Three battery blocks with tops at z 100 must be held down by one removable piece, through 5 mm foam pads squeezed by about a third and a 0.5 film (mm; x from the centre plane, y from the pack's face, z from the table). Four M4 threads at x ±41.8, y 218.1 and 286.1 lie in steel seats at z 102.9; at 3 g each block lifts with 62 N, two at x ±32.5, y 136, and one at x 0, y 270. Live tabs lie ahead of y 66 and behind y 333, and a fixed tongue, 30 x 1.2, rises at y 199.5 to z 113 to keep the loosened piece off them. It also carries a fuse holder, 70 x 22, with M4 fixings at x ±30, y 155. Pads must not be crushed by the screws; 3,000 a year.

The seats are all beside the rear block, so the front pair is held by an overhang. Its 124 N acts 82 mm ahead of the front screws, 10,200 N mm. A flat plate would bend, so the piece is a channel, 112 mm wide and 16 mm high, in 1.5 mm galvanised sheet. Its section modulus is about 219 mm³ and the bending stress 46 MPa, with more close to the screws.

The channel is 190 mm long, from y 108 to 298, which leaves more than 30 mm to the tabs at both ends.

Its underside lies at z 103.9, which leaves 3.4 mm for the foam. Four dimples, 1 mm deep, reach down through the film to the steel seats. The screws then pull steel on steel, however hard they are turned.

A slot of 32 x 3 mm lets the tongue through. The flanges point up, so the fuse holder sits in a trough, on two clinched studs. The screw holes are 5 mm, as bends lie between the seats' rows.

The part in FreeCAD (millimetres):

```python
"""Hold-down. Channel over all three blocks; its trough carries the fuse holder and the lead clips."""

import FreeCAD as App
import Part
from FreeCAD import Vector
from math import isclose

HEIGHT = 216
BEZEL_H = 213
SHEET = 1.0
BRACKET_T = 1.2
CORNER_R = 3  # free corners that hands and leads meet
STUD_HOLE = 4
CASE_INSET = 2  # the cover lies this far inside the bezel's rim
BASE_Z = HEIGHT - BEZEL_H + CASE_INSET
FLOOR_Z = BASE_Z + SHEET
BLOCK_L, BLOCK_W, BLOCK_H = 151, 65, 94
GAP = 3.4
FILM = 0.5
BAY_Y = 44  # face of the front stop
BAY_PLAY = 0.8
PAIR_Y = BAY_Y + FILM
PARTITION_Y = PAIR_Y + BLOCK_L + GAP
PARTITION_BACK = PARTITION_Y + BRACKET_T
GUIDE_X = BLOCK_W / 2 + BAY_PLAY  # faces beside the rear block
TONGUE_SLOT = (32, 3)
TONGUE_Y = PARTITION_Y + BRACKET_T / 2
CUP_H = 2
HOLE_IN = 8.5  # from the outer face of partition or cheek to the holes in its flanges
CHANNEL_L, CHANNEL_W, CHANNEL_H, CHANNEL_Y = 190, 112, 16, 203  # the hold-down
CHANNEL_T, CHANNEL_R = 1.5, 1.5  # thicker, as it overhangs the front blocks
CHANNEL_Z = FLOOR_Z + BLOCK_H + GAP + FILM
TROUGH_Z = CHANNEL_Z + CHANNEL_T
SEAT_D, SEAT_H = 11, 1  # its dimples reach through the liner and seat on the cheeks
SEAT_Z = CHANNEL_Z - SEAT_H
SEAT_HOLE = 5  # wide, as four bends lie between the two rows
CHEEK_X, CHEEK_Y = GUIDE_X + HOLE_IN, PARTITION_BACK + CUP_H  # line of its screws and rivets, and its front face
CHEEK_SCREW_YS = (16, 84)
HOLDER_Y = 155
HOLDER_HOLES = 60
SIDES = (-1, 1)


def raised(places, by):
    return [place + Vector(0, 0, by) for place in places]


def edges_at(piece, z, length):
    """The edges of this length whose centres lie at this height."""
    return [e for e in piece.Edges
            if isclose(e.Length, length, abs_tol=1e-4) and isclose(e.CenterOfMass.z, z, abs_tol=1e-4)]


def pierce(piece, places, d):
    """Round holes through the sheet for screws or clinched studs."""
    return piece.cut([Part.makeCylinder(d / 2, 6 * SHEET, place) for place in raised(places, -4 * SHEET)])


def dimple(piece, places, d, high, t):
    """Round embosses whose flat outer faces lie at these places; the sheet lies high above them."""
    bosses = [Part.makeCone(d / 2, d / 2 + high, high, place) for place in places]
    hollows = [Part.makeCone(d / 2, d / 2 + high, high, place) for place in raised(places, t)]
    return piece.fuse(bosses).removeSplitter().cut(hollows)


BAY_SCREWS = [Vector(s * CHEEK_X, CHEEK_Y + y, SEAT_Z + CHANNEL_T) for s in SIDES for y in CHEEK_SCREW_YS]
HOLDER_STUDS = [Vector(s * HOLDER_HOLES / 2, HOLDER_Y, TROUGH_Z) for s in SIDES]

half, top = CHANNEL_W / 2, CHANNEL_Z + CHANNEL_H
inner = half - CHANNEL_T
front = CHANNEL_Y - CHANNEL_L / 2
section = [(-half, top), (-half, CHANNEL_Z), (half, CHANNEL_Z), (half, top),
           (inner, top), (inner, TROUGH_Z), (-inner, TROUGH_Z), (-inner, top), (-half, top)]
profile = Part.Face(Part.makePolygon([Vector(x, front, z) for x, z in section]))
channel = profile.extrude(Vector(0, CHANNEL_L, 0))

# bends, inside and outside
channel = channel.makeFillet(CHANNEL_R, edges_at(channel, TROUGH_Z, CHANNEL_L))
channel = channel.makeFillet(CHANNEL_R + CHANNEL_T, edges_at(channel, CHANNEL_Z, CHANNEL_L))

# free corners of the flanges
channel = channel.makeFillet(CORNER_R, edges_at(channel, top, CHANNEL_T))

channel = dimple(channel, raised(BAY_SCREWS, -CHANNEL_T), SEAT_D, SEAT_H, CHANNEL_T)

# tongue slot
slot_l, slot_w = TONGUE_SLOT
x, r = (slot_l - slot_w) / 2, slot_w / 2
slot = Part.Wire([
    Part.LineSegment(Vector(-x, -r, 0), Vector(x, -r, 0)).toShape(),
    Part.Arc(Vector(x, -r, 0), Vector(x + r, 0, 0), Vector(x, r, 0)).toShape(),
    Part.LineSegment(Vector(x, r, 0), Vector(-x, r, 0)).toShape(),
    Part.Arc(Vector(-x, r, 0), Vector(-x - r, 0, 0), Vector(-x, -r, 0)).toShape(),
])
slot.translate(Vector(0, TONGUE_Y, CHANNEL_Z - SHEET))
channel = channel.cut(Part.Face(slot).extrude(Vector(0, 0, CHANNEL_T + 2 * SHEET)))

channel = pierce(channel, BAY_SCREWS, SEAT_HOLE)
channel = pierce(channel, HOLDER_STUDS, STUD_HOLE)

result = channel
Part.show(result)
```
